- The part joins a track sprocket's 6 mm steel web to its drive shaft.
- Shaft: 25 mm, with a parallel key 8 × 7 × 40 mm, round-ended, sunk 4 mm. The whole key must lie inside the part.
- A spacer tube, 38 mm outside, bears on the inboard end, and a washer 40 mm across on the outboard end. End nuts clamp the row with 47 kN.
- The web's middle plane is 80 mm from the gearbox hub's end face; the spacer's length can suit.
- Torque: 200 N m either way when the track jams. The track also pulls sideways on the shaft with 3.4 kN.
- Mud and water, 600 a year.

At 200 N m the key pushes with 200 / 0.0125 = 16 kN. Over its 32 mm of straight flank and about 3 mm of height in the hub that is 167 MPa. S235 would leave little for a torque that reverses, so the hub is S355, which also welds well to the web.

It is 44 mm long, which covers the 40 mm key. The 46 mm outside leaves 7.2 mm over the keyway and gives both spacer and washer a full face to bear on. The clamp load on the spacer's end comes to about 97 MPa.

The hub is turned from bar and welded into the web. Only then is the bore reamed to 25 mm and the keyway broached, 8 mm wide and 3.3 mm deep, since the weld's heat would spoil both. The ends have 1 mm chamfers, and the hub is zinc plated with the finished sprocket.

The part in CadQuery (millimetres):

```python
"""Sprocket hub. z = 0 is its inboard end, on the spacer; the web's middle plane is at z = 22."""

import cadquery as cq

SPROCKET_HUB_D = 46
SPROCKET_HUB_L = 44
SHAFT_D = 25
KEY_W = 8
KEYWAY_OVER = 3.3


def bush(d, bore, length, edge=0.5):
    return (
        cq.Workplane("XY")
        .circle(d / 2)
        .circle(bore / 2)
        .extrude(length)
        .edges("%CIRCLE")
        .chamfer(edge)
    )


def keyway(d, width, over, length):
    """A keyway toward +x, over deeper than the bore."""
    return cq.Workplane("XY").box(d / 2 + over, width, length, centered=(False, True, False))


hub = bush(SPROCKET_HUB_D, SHAFT_D, SPROCKET_HUB_L, 1)
hub = hub.cut(keyway(SHAFT_D, KEY_W, KEYWAY_OVER, SPROCKET_HUB_L))

result = hub
```
